On an M3 x 0.5 lead screw, this part pushes a forked trunnion to fold a nose leg, then locks it. Datum: the screw's axis; x across, z up.

- Fork cheeks: x 3.5 to 6.5 each side, pivoted at z 10.8. Each has a radial slot, 4.8 mm wide, that turns 45 degrees either way from vertical. At both ends of travel, 12.5 mm from the middle, a flat at z 2.08 must be held up.
- Case grooves: x 6.8 to 8.9 each side, rails at z -1.92 and 2.05. They guide the part and stop it turning.
- End switches: plungers at x 2.05 to 3.05, z -4.4 to -3.6; bodies reach z -3.3. They trip when touched 14.4 mm ahead of mid travel and 11.1 mm behind it, and must do so at 12 mm of travel each way.
- Loads: 52 N along the screw; 244 N down when locked, shared by the cheeks.
- Greased once. 20,000 a year.

The part is a nut with a pin through both cheeks into the case, and a finger below. All of that has one direction, across the screw, so it is pressed from steel powder that way and sintered. The thread is drilled and tapped afterwards, and the pores hold oil for it.

The pin is 4.5 mm round for the turning slots, with flats 3.8 mm apart above and below. The flats leave 0.18 mm under the lock, to run in freely, and 0.02 mm on the lower rail, so the rail and not the screw takes the landing. Bending is 122 N x 4.3 mm / 8.1 mm³ = 65 MPa. A 0.4 mm fillet eases the pin's root.

The body is 6.2 mm wide between the cheeks and gives 6.4 mm of thread. Its belly is cut at z -2.9, 0.4 mm above the switches. The finger reaches z -4.3 and is 1.5 mm thick, from 0.9 to 2.4 mm ahead of the middle, so each switch trips at 12 mm.

CAD program (FreeCAD, mm):

```python
"""Drive nut. The thread runs along y, with ahead toward -y. The brief's x is z here, and its z (up) is -x."""

import math
import FreeCAD as App
import Part
from FreeCAD import Vector

GROOVE_X, GROOVE_PLAY = 8.9, 0.15  # the floor of the cross pin's groove, and the room beyond and above the pin
CROSS_PIN_D = 4.5
CROSS_PIN_FLATS = 3.8
SCREW_D = 3
NUT_D, NUT_HALF, NUT_BELLY, NUT_ROOT_R = 6.4, 3.1, 2.9, 0.4
CROSS_PIN_HALF, CROSS_PIN_LAND, CROSS_PIN_CHAMFER = GROOVE_X - GROOVE_PLAY, 0.15, 0.25
FINGER_FRONT, FINGER_BACK, FINGER_DROP = -2.4, -0.9, 4.3  # from the nut's middle; it pushes both switches end-on


def corner_arc(start, centre, end):
    """The short arc from start to end about centre."""
    way = (start - centre) + (end - centre)
    way.normalize()
    return Part.Arc(start, centre + way * (start - centre).Length, end)


def nut_outline():
    """The nut's body, with its finger toward +x."""
    r = NUT_D / 2
    tip_r, root_r = 0.15, 0.3

    belly_top = Vector(NUT_BELLY, math.sqrt(r**2 - NUT_BELLY**2), 0)
    # the front root's fillet touches the round body and the finger's front
    front_y = FINGER_FRONT - root_r
    front_centre = Vector(math.sqrt((r + root_r)**2 - front_y**2), front_y, 0)
    front_start = front_centre * (r / (r + root_r))
    front_end = Vector(front_centre.x, FINGER_FRONT, 0)
    # the finger's end
    tip_x = FINGER_DROP - tip_r
    tip_1 = Vector(tip_x, FINGER_FRONT, 0)
    tip_2 = Vector(FINGER_DROP, FINGER_FRONT + tip_r, 0)
    tip_3 = Vector(FINGER_DROP, FINGER_BACK - tip_r, 0)
    tip_4 = Vector(tip_x, FINGER_BACK, 0)
    # the back root's fillet touches the finger's back and the flat belly
    back_centre = Vector(NUT_BELLY + root_r, FINGER_BACK + root_r, 0)
    back_start = Vector(back_centre.x, FINGER_BACK, 0)
    back_end = Vector(NUT_BELLY, back_centre.y, 0)

    curves = [
        Part.Arc(belly_top, Vector(-r, 0, 0), front_start),
        corner_arc(front_start, front_centre, front_end),
        Part.LineSegment(front_end, tip_1),
        corner_arc(tip_1, Vector(tip_x, FINGER_FRONT + tip_r, 0), tip_2),
        Part.LineSegment(tip_2, tip_3),
        corner_arc(tip_3, Vector(tip_x, FINGER_BACK - tip_r, 0), tip_4),
        Part.LineSegment(tip_4, back_start),
        corner_arc(back_start, back_centre, back_end),
        Part.LineSegment(back_end, belly_top),
    ]
    return Part.Face(Part.Wire([c.toShape() for c in curves]))


def cross_pin(half):
    """The cross pin without its tapered ends, with its flats toward -x and +x."""
    pin = Part.makeCylinder(CROSS_PIN_D / 2, 2 * half, Vector(0, 0, -half))
    width = CROSS_PIN_D + 1
    flats = Part.makeBox(CROSS_PIN_FLATS, width, 2 * half, Vector(-CROSS_PIN_FLATS / 2, -width / 2, -half))
    return pin.common(flats)


def cross_pin_end(z):
    """The pin's upper end, tapering at 45 from z up."""
    r = CROSS_PIN_D / 2 - CROSS_PIN_LAND
    x = CROSS_PIN_FLATS / 2 - CROSS_PIN_LAND
    c = CROSS_PIN_CHAMFER
    cone = Part.makeCone(r, r - c, c, Vector(0, 0, z))
    y = -CROSS_PIN_D / 2 - 0.5
    profile = Part.makePolygon([
        Vector(-x, y, z),
        Vector(x, y, z),
        Vector(x - c, y, z + c),
        Vector(-x + c, y, z + c),
        Vector(-x, y, z),
    ])
    return cone.common(Part.Face(profile).extrude(Vector(0, -2 * y, 0)))


def nut_blank():
    """The nut as pressed along z, the line of its cross pin."""
    pin_end = CROSS_PIN_HALF - CROSS_PIN_CHAMFER
    body = nut_outline().extrude(Vector(0, 0, 2 * NUT_HALF))
    body.translate(Vector(0, 0, -NUT_HALF))
    nut = body.fuse(cross_pin(pin_end)).removeSplitter()

    # where the pin leaves the body, on both sides
    roots = [
        e for e in nut.Edges
        if abs(abs(e.CenterOfMass.z) - NUT_HALF) < 1e-4
        and all(math.hypot(v.X, v.Y) < CROSS_PIN_D / 2 + 0.1 for v in e.Vertexes)
    ]
    nut = nut.makeFillet(NUT_ROOT_R, roots)

    end = cross_pin_end(pin_end)
    return nut.multiFuse([end, end.mirror(Vector(0, 0, 0), Vector(0, 0, 1))]).removeSplitter()


screw_hole = Part.makeCylinder(SCREW_D / 2, NUT_D + 2, Vector(0, -NUT_D / 2 - 1, 0), Vector(0, 1, 0))

result = nut_blank().cut(screw_hole)
Part.show(result)
```
